- Closes four prosthetic fingers through a wheel, and must hold them when the motor is off.
- Datum: the level of the wheel's axis, 16.6 mm from the worm's. The wheel is hardened steel: 30 right-hand teeth, module 0.8, 0.05 mm thicker than half the pitch, 7 mm wide.
- Above: a 6 × 12 × 4.5 mm thrust bearing with its outer face at +11.9, then a 6 mm bush up to +13.7.
- Below: a bearing of 4 mm bore from -7.55 to -11.8. Its upper face takes the thrust of opening.
- A pinion sits from -13.1 to -16.7; its 4 mm bore has two flats 3 mm apart.
- It goes in through a 12 mm bore.
- Load: 1,367 N upward at rest; 0.5 N m and about 615 rpm when driving.
- Greased. 300 a year.

Wheel and centres leave a pitch diameter of 33.2 - 24 = 9.2 mm. One start gives a lead angle of 5 degrees, below the 8 degrees or so of friction at rest, so the wheel cannot turn it back. Two starts would give nearly 10 degrees and slip.

It is turned from 42CrMo4 and hardened; then the journals are ground and the flanks polished, because it slides on another steel. The thread is full for 9 mm, which covers the 8.9 mm over which the wheel's tips reach past the pitch line, and tapers at both ends to a 7 mm neck. The upper neck pushes on the thrust bearing: 1,367 N on 10.2 mm² is about 134 MPa.

The outside is 10.8 mm, so it passes the housing. The lower journal is 3.96 mm, with flats 2.86 mm apart. The round centres the pinion, and retaining compound fills the 0.14 mm at the flats.

CAD program (CadQuery, mm):

```python
"""Finger worm."""

import math
import cadquery as cq

RUN = 0.04  # running play, off the shaft
LEAD_IN = 0.3
SHAFT_D, SHAFT_FLATS, FLAT_PLAY = 4, 3, 0.14  # two flats make light gears turn with their shafts; the round centres them, and retaining compound fills the flats' play
KNUCKLE_Z = 125
GEAR_WIDTH = 3.6
SPUR_MODULE = 0.5
GEAR_TEETH = 22
IDLER_TEETH = 24
SPUR_CENTRES = SPUR_MODULE * (GEAR_TEETH + IDLER_TEETH) / 2
ROW_Z = KNUCKLE_Z - 2 * SPUR_CENTRES
MODULE, WORM_D, THICKER, CREST, NECK, NECK_D = 0.8, 9.2, 0.05, 4.5, 6.4, 7
WORM_BACKLASH = 0.08
WORM_HALF = 7.4
WORM_JOURNAL_D = 6
THRUST_WIDTH = 4.5
WORM_BUSH = 1.8
WORM_END = WORM_HALF + THRUST_WIDTH
PINION_Z = 85.3


def worm_gap():
    """The lead, the tip's and the root's radius, and the gap's width at the root."""
    lead, r = math.pi * MODULE, WORM_D / 2
    return lead, r + MODULE, r - 1.25 * MODULE, lead / 2 + THICKER + WORM_BACKLASH - 2.5 * MODULE * math.tan(math.radians(20))


def worm_profile(*ends):
    """ends: the lower and the upper journal, each (diameter, shoulder, end)."""
    tip, neck = worm_gap()[1], NECK_D / 2
    sides = []
    for way, (d, shoulder, end) in zip((-1, 1), ends):
        r = d / 2
        sides.append([(tip, way * CREST), (neck, way * NECK), (neck, shoulder), (r, shoulder), (r, end - way * LEAD_IN), (r - LEAD_IN, end), (0, end)])
    return sides[0][::-1] + sides[1]


def worm(*ends):
    """A single right-hand thread between two journals; a gap lies on the x axis at z = 0."""
    lead, tip, root, width = worm_gap()
    wide = width / 2 + (tip + 0.1 - root) * math.tan(math.radians(20))
    turn = (
        cq.Workplane("XZ")
        .polyline([(root, -width / 2), (tip + 0.1, -wide), (tip + 0.1, wide), (root, width / 2)])
        .close()
        .sweep(cq.Wire.makeHelix(lead, lead, WORM_D / 2), isFrenet=True)
    )
    body = (
        cq.Workplane("XZ")
        .polyline(worm_profile(*ends))
        .close()
        .revolve(360, (0, 0, 0), (0, 1, 0))
        .rotate((0, 0, 0), (0, 0, 1), 50)
    )
    turns = math.ceil(NECK / lead + 0.25)
    for k in range(-turns, turns):
        body = body.cut(turn.translate((0, 0, k * lead)), clean=False)
    return body


PINION_SEAT, FINGER_WORM_TOP = (PINION_Z - ROW_Z, PINION_Z + GEAR_WIDTH - ROW_Z), WORM_END + WORM_BUSH
FINGER_JOURNALS = [(SHAFT_D - RUN, -WORM_HALF, PINION_SEAT[0]), (WORM_JOURNAL_D - RUN, WORM_HALF, FINGER_WORM_TOP - 0.1)]

flat = (SHAFT_FLATS - FLAT_PLAY) / 2
flats = (
    cq.Workplane("XY", origin=(0, 0, PINION_SEAT[0]))
    .pushPoints([(0, flat + 5), (0, -flat - 5)])
    .rect(20, 10)
    .extrude(PINION_SEAT[1] - PINION_SEAT[0])
)

# The threading tool's corners leave R0.25 in the thread's root, which is drawn sharp
result = worm(*FINGER_JOURNALS).cut(flats)
```
